An inductive limit sensor rides under a gantry carriage, looking down. This part is the steel target that it meets near one end of the travel.

Requirements:
- Sensor: M12, 4 mm rated range, its face 237 mm above the floor; the gap should be 2 mm
- It must switch 105 mm before the carriage touches its buffer, and stay switched while the buffer gives another 25 mm
- The only support is an upright steel face parallel to the travel, from 20 to 94 mm above the floor. It lies 6 mm to one side of the sensor's line.
- No load beyond its own weight and vibration
- Dusty workshop
- 40 a year

The sensor must see steel for 105 + 25 = 130 mm of travel, so the top edge is 140 mm long. It is 12 mm wide, as wide as the sensor. With one side against the support, a 12 mm plate also puts its middle exactly on the sensor's line, so no spacer or bend is needed.

Only the top is sensed. The plate is therefore a T: a bar 20 mm high on a post 40 mm wide. The whole is 205 mm high and stands from 30 to 235 mm above the floor, which leaves the 2 mm gap. The post overlaps the support by 64 mm, enough for welds along both edges.

It is laser cut from S355 in one outline without holes, tumbled to take off the burr, welded on and painted with the track.

The part in build123d (millimetres):

```python
"""X flag, drawn lying flat: x runs along the travel, y is up, and y = 0 stands 132.5 mm above the floor."""

from build123d import *

FLAG = (140, 65, 12)
X_FLAG_H = 205
X_FLAG_POST = 40
X_FLAG_BAR = 20
PZ = (0, 0, 1)


def shaped_plate(outline, thickness, radius=0):
    with BuildPart() as part:
        with BuildSketch() as sketch:
            Polygon(*outline, align=None)
            if radius:
                fillet(sketch.vertices(), radius)
        extrude(amount=thickness, dir=PZ)
    return part.part


top = X_FLAG_H / 2
half = [(X_FLAG_POST / 2, -top), (X_FLAG_POST / 2, top - X_FLAG_BAR), (FLAG[0] / 2, top - X_FLAG_BAR), (FLAG[0] / 2, top)]

result = shaped_plate(half + [(-x, z) for x, z in reversed(half)], FLAG[2])
```
